Two holes in the side wall of a centrifuge's housing, which has mains parts inside, one over the emergency lid release and one over a service socket, need covers that a user can remove with a coin up to 2.3 mm thick. Each hole is 24 mm across in a 3.5 mm wall, with an outer recess 31.6 mm across and 2.3 mm deep, and two opposite notches 7 mm wide that reach 14.3 mm from the centre. A foam washer of 30 x 25 x 1.2 mm has to be squeezed against the recess floor to keep out splashes and 70% ethanol. The service socket's face lies about 6.5 mm behind the wall's outer surface, and 8,000 covers are needed a year.

The cover has to lock with a quarter turn and press on its washer, so I made it a bayonet. Two lugs, 6 mm wide, pass the notches and then grip 1.8 mm behind the edge of the hole. They sit 2 mm behind the head's underside. The wall left under the recess is 1.2 mm thick, so the 1.2 mm washer is squeezed to 0.8 mm.

The head is 31 mm across and lies flush in the recess. Behind it the skirt ends at 5 mm, clear of the service socket.

A coin slot 2.4 mm wide and 2.5 mm deep would break through the 1.5 mm head. A bar across the back closes it, with 1.3 mm left under the slot and 1.2 mm on each side. The slot's floor is curved, so a coin reaches well down.

I mould it in PC-ABS V0, since it closes a housing with mains parts inside.

CAD program (FreeCAD, mm):

```python
"""Side plug."""

import FreeCAD as App
import Part
from FreeCAD import Vector

WALL = 3.5
PLUG_FILLET = 0.75
PLUG_D = 31
PLUG_BORE = 24
PLUG_LUG = PLUG_BORE / 2 + 1.8  # reach of the bayonet lugs
Y = Vector(0, 1, 0)
Z = Vector(0, 0, 1)


def revolved(points):
    wire = Part.makePolygon([Vector(x, 0, z) for x, z in points + points[:1]])
    return Part.Face(wire).revolve(Vector(0, 0, 0), Z, 360)


def block(x, y, z):
    size = [abs(b - a) for a, b in (x, y, z)]
    return Part.makeBox(*size, Vector(min(x), min(y), min(z)))


plug = revolved([(0, 0), (PLUG_D / 2, 0), (PLUG_D / 2, -1.5), (PLUG_BORE / 2 - 0.1, -1.5), (PLUG_BORE / 2 - 0.15, -5), (10.5, -5), (10.4, -1.5), (0, -1.5)])
lugs = [block((s * 11, s * PLUG_LUG), (-3, 3), (-5, -WALL)) for s in (-1, 1)]  # bayonet lugs
bar = block((-11, 11), (-2.4, 2.4), (-3.8, -1.5))
plug = plug.multiFuse(lugs + [bar]).removeSplitter()

# all edges at the underside of the disc, except its rim
floor_edges = [e for e in plug.Edges if abs(e.CenterOfMass.z + 1.5) < 1e-4 and e.BoundBox.XLength < PLUG_D - 1]
plug = plug.makeFillet(PLUG_FILLET, floor_edges)

plug = plug.cut(Part.makeCylinder(48 / 2, 2.4, Vector(0, -1.2, 21.5), Y))  # coin slot

result = plug
Part.show(result)
```
